A toy robot's lower leg and foot form one hollow link without an ankle joint. You design the inner half of the left one; 100,000 are needed a year. Datum: the sole under the knee axis; x back, y up, z inward from the leg's seam (mm).

- Thigh: its tongue turns about y 57.8 and reaches z 7. The eye has a 6.8 bore, with an O-ring 6 x 1.5 centred on the seam. Round the axis, the tongue sweeps a radius of 14 in front and 12 behind. It bends 45° back, with friction.
- Outer half: 4.2 bosses at (-28.5, 6), (-12.3, 23.4), (16.2, 29.6) and (0, 57.8), ending at z -6, 0.8, -3 and -2.5. The 2 x 6 tapping screws must enter from the inner side.
- The other leg begins beyond z 28.
- The foot stands flat on a table and survives a 67 N pull along the leg.

All four screws enter from this side, so this half gets the tubes and the outer one stays clean. The tube at the knee does a second job: 6.4 mm thick, it runs through the thigh's eye to the outer half's boss and is the pivot itself. No separate pin is needed. A 67 N pull shears its thinnest ring, 17 mm² round the screw's counterbore, with 4 MPa. Bending loads it harder: the post stands free from this half's knee disc, and the outer boss holds its tip, so the span between the two discs' faces is 25 mm. 67 N midway makes 67 x 25 / 4 = 420 N mm, which on the ring's section modulus of 21 mm³ is 20 MPa, under half of the 45 or so that ABS bears.

The O-ring on this post gives the friction. The tip tapers to 5.9 mm, because the post has to find its way through a ring of 6 mm bore as the halves close.

Foot and shin are one ABS shell, 1.3 mm thick, cored behind the raised toe cap and ankle disc to keep the wall even. Solid, the foot alone would be slow to cool and would sink. The walls draft away from the seam and the slots in the toe are only 0.18 mm deep, so a two-plate mould without slides is enough, with its gate in the sole, where it doesn't show. All four tubes take their bosses in sockets 0.8 mm deep, which align the halves.

The model, in FreeCAD:

```python
"""Left shin inner. The functions draw it with z inward from the seam, as in the brief; the last lines mirror it, so the finished solid's z runs outward. Side -1 is the inner half."""

import math
import FreeCAD as App
import Part
from FreeCAD import Vector

WALL = 1.5  # face, flanges, floors and bearing walls
SHELL = 1.3  # wall of the body and limb shells
DRAFT = 1  # degrees on faces along the pull
CORE_DRAFT = 0.6  # degrees on bosses and ribs
SKIN_DRAFT = 1.5  # degrees at the rim of a sculpted shell
SKIRT = 0.5  # bodies run this far past the parting
TALL = 26  # higher than any shell
PLAY = 0.2  # running clearance
CLEAR_D = 2.2
BOSS_D, TUBE_D, WELL_D, SOCKET_DEPTH = 4.2, 6.4, 4.4, 0.8
HIP_Z = 88.5
THIGH_L = 30.7
KNEE_Z = HIP_Z - THIGH_L


def dome(row, depth):
    """Rows that close a body over `depth` beyond `row`, in rising order."""
    y, x0, x1, front, back, *rest = row
    mid, half = (x0 + x1) / 2, (x1 - x0) / 2
    rows = [(y + depth * math.sqrt(1 - f * f), mid - half * f, mid + half * f, front * f, back * f, *rest) for f in (0.8, 0.6, 0.4, 0.2)]
    return rows if depth > 0 else rows[::-1]


KNUCKLE_R, TONGUE_R, TONGUE_SECTOR_R, TONGUE_H = 7, 6.4, 14, 7
SPUR_R = 12
SHIN = ((6, -13, 19, 14, 14, 2.2, 1), (18, -13, 22.2, 15.8, 16.2, 2.3, 2), (26.5, -13.1, 23.1, 16.5, 16.9, 2.3, 2.5), (35, -13.7, 21.4, 14.4, 17, 2.3, 2), (43.5, -15.5, 16.2, 10.7, 16.7, 2.4, 1),
        (50, -18, 10, 9.5, 16.3, 2.6, 0), (53.2, -19.2, 6.6, 9.6, 16.2, 2.7, 0), (KNEE_Z, -17.6, 4, 8.6, 15.3, 2.7, 0))
FOOT_ROWS = ((0, -33.6, 26.2, 18.4, 18.2, 2.7, -2), (2.5, -35.5, 26.6, 19.6, 19.4, 2.7, -2), (7, -37, 26.3, 19.8, 19.6, 2.7, -2), (11, -36.9, 25.7, 18.9, 18.7, 2.7, -3), (15, -35.6, 24.6, 16.8, 16.7, 2.6, -4),
             (18, -33.8, 21, 14.6, 14.5, 2.5, -4), (21, -31, 12, 11.6, 11.6, 2.3, -3))
FOOT = (*FOOT_ROWS, *dome((20, -32.4, 10, 13, 13, 2.2, 0), 5.3))
BAND, BAND_H = ((-45, -2), (32, -2), (32, 17.4), (22, 17.4), (18, 12.4), (13, 10.4), (-10, 10.8), (-14.4, 17), (-19.6, 20), (-19.8, 30), (-45, 30)), 0.7
TOE_CAP, TOE_CAP_H = ((-44, -1), (31, -1), (31, 10), (25.6, 9.6), (23.6, 6), (17, 5), (13, 3), (-15.4, 3.2), (-18, 8.4), (-25.8, 11), (-28.4, 17), (-29.2, 29), (-44, 29)), 1.3
TOE_CAP_ROOMS = (((-44, 0.8), (-14.4, 0.8), *TOE_CAP[8:]), ((31, 0.8), *TOE_CAP[2:6], (15, 0.8)))  # toe and heel
TOE_SLOTS, TOE_SLOT_W, TOE_SLOT_H, TOE_SLOT_DEPTH = ((3.6, 14), (10.6, 12.2)), 3, 8, 0.18  # (height from the seam, y); shallow enough to leave the mould
INSTEP, INSTEP_H = ((-19.2, 21), (-18.6, 26), (-15.8, 29.4), (-8, 30.7), (-8, 21)), 6
ANKLE, ANKLE_R, ANKLE_FACE = (3.3, 18.2), 10.8, 19.3
ANKLE_ROOM = ((-3.5, 18.6), (-1.4, 15.2), (-1.4, 13.6), (-2.2, 12.6), (-2.2, 7), (-1.5, 2))  # depth, diameter behind the disc's face
KNUCKLE_FACE = 18.2
SHIN_SCREWS = ((-28.5, 6, 6), (-12.3, 23.4, -SOCKET_DEPTH), (16.2, 29.6, 3), (0, KNEE_Z, 2.5))


def slope(degrees):
    return math.tan(math.radians(degrees))


def rank(values, v):
    """How many of the rising values are not above v."""
    return sum(1 for value in values if value <= v)


def spline(points, start, end):
    """A cubic spline through points at parameters 0, 1, 2..., with the given derivatives at its ends."""
    last = len(points) - 1
    ratios, rates = [0], [start]
    for i in range(1, last):
        ratios.append(1 / (4 - ratios[-1]))
        rates.append(((points[i + 1] - points[i - 1]) * 3 - rates[-1]) * ratios[-1])
    rates.append(end)
    for i in range(last - 1, 0, -1):
        rates[i] = rates[i] - rates[i + 1] * ratios[i]
    poles = [points[0], points[0] + start * (1 / 3)]
    for i in range(1, last):
        poles.append((points[i] + rates[i] * (1 / 3)) * 2 - (points[i + 1] - rates[i + 1] * (1 / 3)))
    poles += [points[-1] - end * (1 / 3), points[-1]]
    curve = Part.BSplineCurve()
    curve.buildFromPolesMultsKnots(poles, [4] + [1] * (last - 1) + [4], [float(i) for i in range(last + 1)], False, 3)
    return curve.toShape()


def section(ax, ay, bx, by, base, high, n, shift, lean, shear, skirt):
    """A superelliptic arch from rim point a to rim point b, which runs on under the parting. shear drafts an end face."""
    a, b = Vector(ax, ay, base), Vector(bx, by, base)
    half, across = (b - a).Length / 2, (b - a).normalize()
    up = Vector(-across.y * shear, across.x * shear, 1)
    lean = min(lean, 0.5 * half / high)
    fine = [(half + lean * skirt, -skirt)]
    for k in range(201):
        c, s = math.cos(k * math.pi / 200), math.sin(k * math.pi / 200)
        c, z = math.copysign(abs(c) ** (2 / n), c), high * abs(s) ** (2 / n)
        fine.append(((half - lean * z) * c + shift * (1 - c * c), z))
    fine.append((-half - lean * skirt, -skirt))
    run = [0]
    for p, q in zip(fine, fine[1:]):
        run.append(run[-1] + math.dist(p, q))
    points = []
    for k in range(17):
        i = min(rank(run, run[-1] * k / 16), len(run) - 1)
        t = (run[-1] * k / 16 - run[i - 1]) / (run[i] - run[i - 1])
        u, z = (p + (q - p) * t for p, q in zip(fine[i - 1], fine[i]))
        points.append((a + b) * 0.5 + across * u + up * z)
    start, end = [(up * way - across * lean).normalize() * (run[-1] / 16) for way in (1, -1)]
    return Part.Wire([spline(points, start, end), Part.LineSegment(points[-1], points[0]).toShape()])


def even(rows, step):
    """Rows at even steps, on curves through the given ones that never overshoot them."""
    steps = [math.hypot(b[0] - a[0], max(abs(v - u) for u, v in zip(a[1:4], b[1:4]))) for a, b in zip(rows, rows[1:])]
    rates = [[(v - u) / h for u, v in zip(a, b)] for a, b, h in zip(rows, rows[1:], steps)]
    slopes = [rates[0], *([2 * p * q / (p + q) if p * q > 0 else 0 for p, q in zip(a, b)] for a, b in zip(rates, rates[1:])), rates[-1]]
    out, count = [], max(round(sum(steps) / step), 8)
    for i in range(count + 1):
        s, k = i * sum(steps) / count, 0
        while k < len(steps) - 1 and s > steps[k]:
            s, k = s - steps[k], k + 1
        t, h = s / steps[k], steps[k]
        out.append(tuple((1 + 2 * t) * (1 - t) ** 2 * a + t * (1 - t) ** 2 * h * p + t * t * (3 - 2 * t) * b + t * t * (t - 1) * h * q for a, b, p, q in zip(rows[k], rows[k + 1], slopes[k], slopes[k + 1])))
    return out


def inset(rows, wall):
    """The rows of the surface that lies `wall` inside (outside, if negative): a ball rolled along both rims and the crown."""
    fine = even(rows, 0.3)
    ys, pick = [r[0] for r in fine], min if wall > 0 else max
    y0, y1 = (end[0] + way * wall * (1 if wall > 0 else 0.98 * (end[3] < 3.5)) for end, way in ((fine[0], 1), (fine[-1], -1)))

    def at(y):
        i = min(max(rank(ys, y), 1), len(ys) - 1)
        t = min(max((y - ys[i - 1]) / (ys[i] - ys[i - 1]), 0), 1)
        return [p + (q - p) * t for p, q in zip(fine[i - 1], fine[i])]

    out = []
    for k in range(61):
        y = y0 + (y1 - y0) * (1 - math.cos(k * math.pi / 60)) / 2
        ball = [(y + wall * math.sin(math.radians(a)), wall * math.cos(math.radians(a))) for a in range(-90, 91, 3)]
        near = [(at(v), d) for v, d in ball if ys[0] - 1e-6 <= v <= ys[-1] + 1e-6]
        row = (y, -pick(-r[1] - d for r, d in near), pick(r[2] - d for r, d in near), pick(r[3] - d for r, d in near), *at(y)[4:])
        if row[2] - row[1] > 2 and row[3] > 1:
            out.append(row)
    return out


def lofted(arches, skirt):
    """A solid through arches (a, b, parting, height, fullness, shift), with draft on its rim and on both ends."""
    wires = []
    for k, arch in enumerate(arches):
        p, q = arches[max(k - 1, 0)], arches[min(k + 1, len(arches) - 1)]
        ahead = math.dist(((p[0] + p[2]) / 2, (p[1] + p[3]) / 2), ((q[0] + q[2]) / 2, (q[1] + q[3]) / 2))
        steep = min(max(math.dist(p[:2], q[:2]), math.dist(p[2:4], q[2:4]), ahead) / ahead, 4)
        wires.append(section(*arch, slope(SKIN_DRAFT) * steep, slope(DRAFT) * (1 - 2 * k / (len(arches) - 1)), skirt))
    return Part.makeLoft(wires, True, False, False, 8)


def body(rows, wall=0):
    """One half of a sculpted body; with `wall`, the room inside it, or the face of a relief on it."""
    rows = [(y, x0, x1, back, n, shift) for y, x0, x1, front, back, n, shift in rows]
    rows = even(inset(rows, wall) if wall else rows, 2.2)
    whole = lofted([(x0, y, x1, y, 0, high, n, shift) for y, x0, x1, high, n, shift in rows], 2 * SKIRT)
    return whole.common(Part.makeBox(200, 200, 100, Vector(-100, -100, -SKIRT)))


def grown(points, by):
    """A polygon with every side moved outward."""
    way = math.copysign(1, sum(p[0] * q[1] - q[0] * p[1] for p, q in zip(points, (*points[1:], points[0]))))
    out = []
    for before, p, after in zip((points[-1], *points), points, (*points[1:], points[0])):
        before, p, after = Vector(*before, 0), Vector(*p, 0), Vector(*after, 0)
        u, v = (p - before).normalize(), (after - p).normalize()
        corner = p + Vector(u.y + v.y, -u.x - v.x, 0) * (way * by / (1 + u.dot(v)))
        out.append((corner.x, corner.y))
    return tuple(out)


def box(x0, x1, y0, y1):
    return ((x0, y0), (x1, y0), (x1, y1), (x0, y1))


def outline(points, radius=0, z=0):
    """A polygon at height z, its corners rounded as far as its sides allow."""
    edges, ends = [], []
    for before, p, after in zip((points[-1], *points), points, (*points[1:], points[0])):
        p = Vector(*p, z)
        u, v = Vector(*before, z) - p, Vector(*after, z) - p
        half = u.getAngle(v) / 2
        leg = min(radius / math.tan(half), 0.45 * u.Length, 0.45 * v.Length)
        u.normalize()
        v.normalize()
        ends.append((p + u * leg, p + (u + v).normalize() * (leg / math.cos(half) - leg * math.tan(half)), p + v * leg))
    for (start, mid, end), after in zip(ends, ends[1:] + ends[:1]):
        if radius:
            edges.append(Part.Arc(start, mid, end).toShape())
        edges.append(Part.LineSegment(end, after[0]).toShape())
    return Part.Wire(edges)


def prism(points, z0, z1, draft=DRAFT, radius=0):
    """A polygon drawn from z0 to z1 that narrows by `draft` on the way (widens, if negative)."""
    if not draft:
        return Part.Face(outline(points, radius, z0)).extrude(Vector(0, 0, z1 - z0))
    return Part.makeLoft([outline(points, radius, z0), outline(grown(points, -abs(z1 - z0) * slope(draft)), radius, z1)], True, True)


def cone(x, y, d, z0, z1, draft=0):
    """A round post of diameter d at z0 that narrows by `draft` toward z1 (widens, if negative)."""
    if not draft:
        return Part.makeCylinder(d / 2, z1 - z0, Vector(x, y, z0))
    return Part.makeCone(d / 2, d / 2 - (z1 - z0) * slope(draft), z1 - z0, Vector(x, y, z0))


def turned(x, y, z, way, *profile):
    """A body of revolution about an upright axis from (place along it, diameter) corners. It runs up from z, or down if way is -1."""
    corners = [(profile[0][0], 0), *profile, (profile[-1][0], 0), (profile[0][0], 0)]
    face = Part.Face(Part.makePolygon([Vector(x + d / 2, y, z + way * s) for s, d in corners]))
    return face.revolve(Vector(x, y, z), Vector(0, 0, way), 360)


def relief(rows, high, points, radius=1.2):
    """A raised panel of even height on a sculpted body."""
    return body(rows, -high).common(prism(points, -SKIRT, TALL, CORE_DRAFT, radius))


def behind(rows, high, points, radius=1.2):
    """The room behind a raised panel, which keeps the wall even."""
    return body(rows, round(SHELL - high, 2)).common(prism(grown(points, -SHELL), -SKIRT, TALL, DRAFT, radius))


def parting(z=0):
    """All that lies on the other half's side of the parting plane."""
    return prism(box(-70, 70, -70, 100), z - 30, z, 0)


def stock(x0, x1, y0, y1):
    """The stock under the parting from which pins, bosses and tubes reach into the other half."""
    return prism(box(x0, x1, y0, y1), -12, -SKIRT / 2, 0)


def tubes(screws):
    """The posts that meet the other half's bosses."""
    return [cone(x, y, TUBE_D, -end - SOCKET_DEPTH, TALL, -CORE_DRAFT) for x, y, end in screws]


def sockets(screws):
    """Each tube takes its boss in a socket with a lead-in, which locates the halves."""
    return [turned(x, y, -end, -1, (0, BOSS_D + PLAY), (SOCKET_DEPTH - 0.3, BOSS_D + PLAY), (SOCKET_DEPTH + 0.1, BOSS_D + PLAY + 0.4)) for x, y, end in screws]


def wells(screws):
    """Counterbores down the tubes, for the screws' heads."""
    return [turned(x, y, -end, 1, (-0.1, CLEAR_D), (WALL, CLEAR_D), (WALL, WELL_D), (TALL + 10, WELL_D + 2 * (TALL + 10 - WALL) * slope(CORE_DRAFT))) for x, y, end in screws]


def tongue(centre, by, z0, z1, draft):
    """The thigh's tongue: an eye, and a sector that closes the knee's gap in front."""
    x, y = centre
    half = TONGUE_R - 0.5 + by
    sector = prism(box(x - TALL, x, y - half, y + half), z0, z1, draft).common(cone(x, y, 2 * (TONGUE_SECTOR_R + by), z0, z1, draft))
    return sector.fuse(cone(x, y, 2 * (TONGUE_R + by), z0, z1, draft))


def disc(centre, r, z0, face, bevel):
    """A knee or ankle disc: bevelled rim, flat ring, and a dome in a dish."""
    x, y = centre
    corners = ((0, face - 0.1), (0, z0), (r, z0), (r - (face - bevel - z0) * slope(DRAFT), face - bevel), (0.76 * r, face), (0.52 * r, face), (0.48 * r, face - 1), (0.4 * r, face - 1))
    points = [Vector(x + u, y, z) for u, z in corners]
    half = math.atan2(0.9, 0.4 * r)  # half the angle of the dome's arc
    dome_r = 0.4 * r / math.sin(2 * half)
    mid = Vector(x + dome_r * math.sin(half), y, face - 0.1 - dome_r * (1 - math.cos(half)))
    edges = [Part.LineSegment(p, q).toShape() for p, q in zip(points, points[1:])]
    edges.append(Part.Arc(points[-1], mid, points[0]).toShape())
    return Part.Face(Part.Wire(edges)).revolve(Vector(x, y, 0), Vector(0, 0, 1), 360)


def shin_skin():
    knee = (0, KNEE_Z)
    slot_floor = body(FOOT, TOE_SLOT_DEPTH - TOE_CAP_H)
    slots = [Part.makeBox(12, TOE_SLOT_H, TOE_SLOT_W, Vector(-41, y - TOE_SLOT_H / 2, z - TOE_SLOT_W / 2)).cut(slot_floor) for z, y in TOE_SLOTS]
    skin = relief(FOOT, TOE_CAP_H, TOE_CAP, 2).cut(slots)
    skin = skin.fuse(relief(FOOT, BAND_H, BAND, 3))
    skin = skin.fuse(body(FOOT))
    skin = skin.fuse(body(SHIN))
    skin = skin.fuse(prism(INSTEP, -SKIRT, INSTEP_H, 4, 1.5))
    skin = skin.fuse(cone(*knee, TUBE_D + 1, -SKIRT, TONGUE_H))  # stock for the pivot
    skin = skin.fuse(disc(ANKLE, ANKLE_R, 8, ANKLE_FACE, 3))
    skin = skin.fuse(disc(knee, KNUCKLE_R, TONGUE_H - 1, KNUCKLE_FACE, 1))
    skin = skin.fuse(stock(-33, 21, 2, KNEE_Z + 5))
    return skin.cut(wells(SHIN_SCREWS))


def shin_room():
    """The inside of a lower leg's half."""
    knee = (0, KNEE_Z)
    room = body(FOOT, SHELL)
    room = room.fuse(behind(FOOT, BAND_H, [(x, max(y, 0.2)) for x, y in BAND], 3))
    for cap in TOE_CAP_ROOMS:
        room = room.fuse(behind(FOOT, TOE_CAP_H - TOE_SLOT_DEPTH, cap, 2))
    room = room.fuse(body(SHIN, SHELL))
    room = room.fuse(prism(grown(INSTEP, -WALL), -SKIRT, INSTEP_H - WALL, 4))
    room = room.fuse(turned(*ANKLE, ANKLE_FACE, 1, (7 - ANKLE_FACE, 2 * ANKLE_R - 2.7), *ANKLE_ROOM))
    room = room.fuse(cone(*knee, 2 * (KNUCKLE_R - WALL), -SKIRT, KNUCKLE_FACE - 2.2, DRAFT))
    room = room.fuse(tongue(knee, 0.85, -SKIRT, TONGUE_H + PLAY, DRAFT))
    room = room.fuse(cone(*knee, 2 * (SPUR_R + 2 * PLAY), -SKIRT, TONGUE_H + PLAY, DRAFT))
    room = room.fuse(parting())
    room = room.cut(tubes(SHIN_SCREWS))
    room = room.fuse(sockets(SHIN_SCREWS))
    tip = -SHIN_SCREWS[-1][2] - SOCKET_DEPTH
    lead = cone(*knee, TUBE_D + 1, tip - 0.1, tip + 0.8).cut(cone(*knee, TUBE_D - 0.6, tip - 0.1, tip + 0.8, -25))
    return room.fuse(lead)  # leads the pivot into its ring


half = shin_skin().cut(shin_room()).removeSplitter()
result = half.mirror(Vector(0, 0, 0), Vector(0, 0, 1))
Part.show(result)
```
